In a floor robot's docking station, this part catches the water while two mop cloths are washed, and spreads clean water to both; 60,000 are needed a year. Taking x across, y into the station and z up from the floor, it lies loose in a recess 272.8 × 156.8 mm (x ±136.4, y 31.6 to 188.4, corner radii about 50 in front and 90 behind) whose floor is at z = 10, and it must stay below the robot's standing plane, which is at z = 21 at y = 0 and rises 6° toward the back. The cloths, 128 mm across, turn on that plane about (±66, 99.5) at 160 rpm with up to 0.9 N m, water drips from a hose above (-42, 180), a suction foot 15.6 mm across, with slots from its base to 6 mm up, stands at (42, 177.5), and a level sensor behind the recess at x = 10 to 34 sees through 8 mm of plastic, 2.4 of which the recess's wall uses.

The tray has to feed two cloths from one drip point and let the dirty water collect at one foot. I mould it in ABS with 2 mm walls and 1° of draft, which also lets it lift out of its recess.

A cup under the hose leads to a gutter 3 mm deep that forks at the middle. Each branch ends 20 mm from a cloth's axis. The branches follow the 6° plane, so water runs down them by itself and overflows into the cloth. They are cored from below to keep their walls near 2 mm. The run along the back wall is wider than the branches: at their width, the ABS behind it would be 4.6 to 5.3 mm thick over some 40 mm, so it would sink and take five to seven times as long to cool as a 2 mm wall. The gutter and its core therefore reach back to y = 186 between x = -42 and 2, which leaves a wall of 2 to 2.7 mm.

Two ribs per cloth, 2.2 mm thick, stand at 120° to the gutter. The cloth rubs on three lines, and water falls between them. The floor is flat, so water spreads to the foot at the back. It does not empty, though: the foot draws air once the water falls to the tops of its slots, and 6 mm over some 33,600 mm² of floor leaves about 0.2 L of dirty water. I therefore ask the foot's designer for slots 1.5 mm high, which leave about 0.05 L.

The gutter's end wall meets the back wall near x = 4. In front of the sensor there is only the 2 mm wall, which makes 4.4 mm of plastic with the recess's wall, plus a gap of 0.4 mm.

CAD program (CadQuery, mm):

```python
"""Wash tray. The gutters overflow into the cloths, which turn on the ribs; the water then drains to the strainer"""

from math import atan2, cos, degrees, hypot, radians, sin
import cadquery as cq


def polar(length, angle, start=(0, 0)):
    return start[0] + length * cos(radians(angle)), start[1] + length * sin(radians(angle))


THIN = 2.0
DRAFT = 1.0
TALL_DRAFT = 0.6
MOP_AT = (66, 100)
RAMP_SLOPE, RAMP_AT_AXLE = 6, 21
GUTTER_FORK, GUTTER_W, GUTTER_DEPTH = (0, 168), 6.4, 3
TRAY_HALF = 136
TRAY_Y = (32, 188)
TRAY_LOW = 10
DRAIN_AT = (42, 177.5)
SPOUT_AT = (-42, 180)


def level(z):
    return cq.Workplane("XY", origin=(0, 0, z))


def sloped(z, slope, y=0):
    """A plane that rises toward the back."""
    return cq.Plane((0, y, z), (1, 0, 0), (0, -sin(radians(slope)), cos(radians(slope))))


RAMP_PLANE = sloped(RAMP_AT_AXLE, RAMP_SLOPE)


def under(plane, depth=0):
    """All the space under a plane, from the given depth down."""
    return cq.Workplane(plane).workplane(offset=-depth).rect(800, 800).extrude(-150)


def tray_plan(inset=0):
    half, (y0, y1) = TRAY_HALF - inset, (TRAY_Y[0] + inset, TRAY_Y[1] - inset)
    return (
        cq.Sketch()
        .push([(0, (y0 + y1) / 2)])
        .rect(2 * half, y1 - y0)
        .reset()
        .vertices("<Y")
        .fillet(50 - inset)
        .reset()
        .vertices(">Y")
        .fillet(90 - inset)
        .reset()
    )


WASH_AT = (MOP_AT[0], MOP_AT[1] * cos(radians(RAMP_SLOPE)))
GUTTER_ANGLE = degrees(atan2(GUTTER_FORK[1] - WASH_AT[1], -WASH_AT[0]))


def gutter(width, back, z0, z1, taper):
    """From a cup under the spout to the middle, where it forks and runs downhill under each cloth.

    The level run is widened as far as the corner given as back.
    """
    head = (0, SPOUT_AT[1])
    x, y = polar(20, GUTTER_ANGLE, WASH_AT)
    runs = [(SPOUT_AT, head), (head, GUTTER_FORK), (GUTTER_FORK, (x, y)), (GUTTER_FORK, (-x, y))]
    body = level(z0).moveTo(*SPOUT_AT).circle((width + 4) / 2).extrude(z1 - z0, taper=taper)
    for a, b in runs:
        dx, dy = b[0] - a[0], b[1] - a[1]
        body = body.union(
            level(z0)
            .moveTo((a[0] + b[0]) / 2, (a[1] + b[1]) / 2)
            .slot2D(hypot(dx, dy) + width, width, degrees(atan2(dy, dx)))
            .extrude(z1 - z0, taper=taper)
        )
    return body.union(
        level(z0)
        .moveTo((SPOUT_AT[0] + back[0]) / 2, (SPOUT_AT[1] + back[1]) / 2)
        .rect(back[0] - SPOUT_AT[0], back[1] - SPOUT_AT[1])
        .extrude(z1 - z0, taper=taper)
    )


tray = level(TRAY_LOW).placeSketch(tray_plan()).extrude(60 - TRAY_LOW, taper=-DRAFT)
tray = tray.cut(level(TRAY_LOW + THIN).placeSketch(tray_plan(THIN)).extrude(60 - TRAY_LOW - THIN, taper=-DRAFT))

ribs = [(side * WASH_AT[0], WASH_AT[1], 90 + side * (GUTTER_ANGLE + a - 90)) for side in (1, -1) for a in (120, 240)]
rib_plan = cq.Sketch().push([(39, 0)]).rect(38, 2.2).reset().vertices().fillet(1).reset()
rib = level(TRAY_LOW + 1).placeSketch(rib_plan).extrude(50 - TRAY_LOW - 1, taper=TALL_DRAFT)
for x, y, turn in ribs:
    tray = tray.union(rib.rotate((0, 0, 0), (0, 0, 1), turn).translate((x, y, 0)))

tray = tray.union(gutter(GUTTER_W + 4.6, (GUTTER_W / 2 + 1, TRAY_Y[1] - 0.8), TRAY_LOW + 1, 50, TALL_DRAFT))

# Widens the level run, above and below its floor, as far as the tray's back wall, which would otherwise be too thick there
back_run = (GUTTER_W / 2 + 1 - THIN, TRAY_Y[1] - THIN)
tray = tray.cut(gutter(GUTTER_W + 0.4, back_run, 50, 20, DRAFT).cut(under(RAMP_PLANE, GUTTER_DEPTH)))
tray = tray.cut(
    gutter(GUTTER_W + 0.6, back_run, TRAY_LOW, 50, TALL_DRAFT).intersect(under(RAMP_PLANE, GUTTER_DEPTH + THIN))
)

drain = (
    level(TRAY_LOW + 1)
    .moveTo(*DRAIN_AT)
    .circle(7 / 2)
    .extrude(THIN, taper=DRAFT)
    .cut(level(TRAY_LOW + 1).moveTo(*DRAIN_AT).circle(4 / 2).extrude(THIN, taper=-DRAFT))
)
tray = tray.union(drain).intersect(under(RAMP_PLANE))

result = tray
```
